This part lines the doorway of a 1000 °C laboratory furnace, between a ceramic chamber and a hinged door with an insulating plug. The datum is the doorway's centre on the case's front face.

- Chamber: its end is 45 mm behind the datum, 256 × 176 mm outside, with a 200 × 120 mm opening. Slots leave about 13,500 mm² to bear on.
- Surrounding lining: it starts 33 mm behind, in a casing with a 346 × 248 mm opening.
- Front plate: its back lies on the datum face and keeps the part in. Its opening is 309 × 211 mm.
- Door: a flat 300 × 210 mm rim lands 15 mm in front. Inside it, a 244 × 144 mm step reaches 5 mm further in. The plug then tapers from 224 × 130 to 192 × 108 mm over 37 mm. Only the rim may touch, and no straight gap may show the chamber.
- Hinge: upright, 234 mm left and 31 mm in front.
- The shut door presses with up to 350 × 430 / 234 = 643 N.
- Make 3,600 a year.

The doorway must insulate, seat the door and let its plug swing out. Ceramic fibre board stands 1000 °C and needs no mould. It is soft, but 643 N on 13,500 mm² is only about 0.05 MPa.

The front face stands 15 mm proud to meet the door's rim. Inside it, a recess 250 × 150 mm and 8 mm deep stays 3 mm clear of the door's step all round. That bend blocks the line of sight.

The mouth narrows from 232 × 138 to 200 × 120 mm over 46 mm, then runs straight for 6 mm. As the door opens, the plug's far corner first moves sideways by 58 mm in 330, or 10°. The side walls flare at 19°, so it clears them.

A 340 × 242 mm collar catches behind the front plate by 15.5 mm a side. Behind it, a 254 × 174 mm spigot reaches the chamber, 1 mm in from each of its four sides.

The nose, recess and mouth are milled from the front and the spigot from behind. The cutter leaves 6 mm radii in the mouth's corners.

The part in build123d (millimetres):

```python
"""Throat. Origin on the shell's face, where the collar bears on the front plate."""

from build123d import *

CHAMBER_W = 200
CHAMBER_H = 120
MUFFLE_Y = 45
MUFFLE_WALL = 28
MUFFLE_W = CHAMBER_W + 2 * MUFFLE_WALL
MUFFLE_H = CHAMBER_H + 2 * MUFFLE_WALL
THROAT_W, THROAT_H, THROAT_PROUD, THROAT_EDGE = 308, 210, 15, 2
STEP_W = 250
STEP_H = 150
STEP_D = 8
MOUTH_W, MOUTH_H = 232, 138
MOUTH_R = 6
MOUTH_LAND = 6
MOUTH_L = THROAT_PROUD - STEP_D + MUFFLE_Y - MOUTH_LAND
COLLAR = 16
LINING_Y = 33
BOARD_PLAY = 1
COLLAR_L, SPIGOT = LINING_Y - BOARD_PLAY, (MUFFLE_W - 2 * BOARD_PLAY, MUFFLE_H - 2 * BOARD_PLAY)


def block(w, h, start, end, mode=Mode.ADD):
    """A square feature along z."""
    with Locations((0, 0, (start + end) / 2)):
        Box(w, h, abs(end - start), mode=mode)


with BuildPart() as funnel:
    for run in (0, MOUTH_L + MOUTH_LAND):
        with BuildSketch(Plane.XY.offset(THROAT_PROUD - STEP_D - run)):
            Rectangle(MOUTH_W - (MOUTH_W - CHAMBER_W) * run / MOUTH_L, MOUTH_H - (MOUTH_H - CHAMBER_H) * run / MOUTH_L)
    loft(ruled=True)
    fillet(funnel.edges().filter_by(Plane.XY, reverse=True), MOUTH_R)
with BuildPart() as throat:
    block(THROAT_W + 2 * COLLAR, THROAT_H + 2 * COLLAR, 0, -COLLAR_L)
    block(*SPIGOT, 0, -MUFFLE_Y)  # enters the lining and bears on the muffle
    block(THROAT_W, THROAT_H, 0, THROAT_PROUD)
    chamfer(throat.edges().group_by(Axis.Z)[-1], THROAT_EDGE)
    for w, h, depth in ((STEP_W, STEP_H, STEP_D), (CHAMBER_W, CHAMBER_H, THROAT_PROUD + MUFFLE_Y)):
        with BuildSketch(Plane.XY.offset(THROAT_PROUD)):
            RectangleRounded(w, h, MOUTH_R)
        extrude(amount=-depth, mode=Mode.SUBTRACT)
    add(funnel.part, mode=Mode.SUBTRACT)

result = throat.part
```
